- Carries the pointer that shows which way a gas probe faces in its pipe. The pointer's axis is the datum for heights.
- Stem: ground tube, 18 mm outside. The collar goes on from the stem's lower end and travels 378 mm along it. The stem has a dimple, 5 mm wide and 1.5 mm deep, for the pointer's end.
- Pointer: 8 mm bar with an M8 x 1 thread on the 13 mm next to the stem. It reaches 90 mm out from the stem's surface.
- Above: the neck of the display head begins 8.5 mm over the datum.
- Load: fitters will use the pointer as a handle. Allow 150 N in any direction across it, 60 mm from the stem's axis.
- Damp, dusty plant rooms, -10 to 40 °C.
- 3,000 a year.

The pointer needs a firm root, because a hand will pull on it. A turned ring of 304 with one cross-drilled and tapped hole gives that, and it stands up to damp rooms without a coating.

- **Diameter:** 40 mm gives the M8 x 1 thread 9.5 mm of full hold, past the taper at the pointer's end. The 150 N acts 44.8 mm from the middle of that length, which makes 6.7 N m. A sideways pull also turns the collar on its plain bore. Leaving out friction, only the pointer's end in the dimple, 8.1 mm from the stem's axis, stops that, with 150 N x 60 mm / 8.1 mm = 1,110 N. This force acts 7.15 mm from the middle of the thread and adds 7.9 N m, so the thread carries 14.6 N m. The peak pressure on it is 6 x 14.6 N m / (8 mm x (9.5 mm)²) + (1,110 N - 150 N) / (8 mm x 9.5 mm) = 134 MPa, and 304 yields at about 190 MPa. Half that length would raise it more than threefold.
- **Height:** 13 mm leaves 2.5 mm of metal above and below the 8 mm hole, and 2 mm free under the head's neck.
- **Bore:** 18.1 mm slides along the ground stem with 0.05 mm all round, so the collar hardly tilts when the pointer is pushed.
- **Position:** the pointer's end in the dimple fixes both height and direction, so the bore stays plain. The dimple is the weak spot: on the round stem its sides are only 1.15 mm deep, so the 1,110 N presses on the 4.9 mm end with 1,110 N / (4.9 mm x 1.15 mm) = 197 MPa, and the stem's 316L yields at about 170 MPa. A full sideways pull can bruise the dimple and leave the pointer with play. The dimple must become 2 mm deep and the pointer's end 0.5 mm longer: that brings the pressure there to about 140 MPa, raises the thread's to about 140 MPa too, and leaves 1 mm of the stem's 3 mm wall. The collar stays as it is.
- **Outer edges:** chamfered by 1 mm, for the hand.

CAD program (CadQuery, mm):

```python
"""Collar."""

import cadquery as cq

POINTER_M = 8
COLLAR_D = 40
COLLAR_T = 13
COLLAR_BORE = 18.1

collar = (
    cq.Workplane("XY")
    .cylinder(COLLAR_T, COLLAR_D / 2)
    .edges("%CIRCLE")
    .chamfer(1)
    .faces(">Z")
    .workplane()
    .hole(COLLAR_BORE)
)
pointer_hole = cq.Workplane("YZ").circle(POINTER_M / 2).extrude(COLLAR_D)

result = collar.cut(pointer_hole)
```
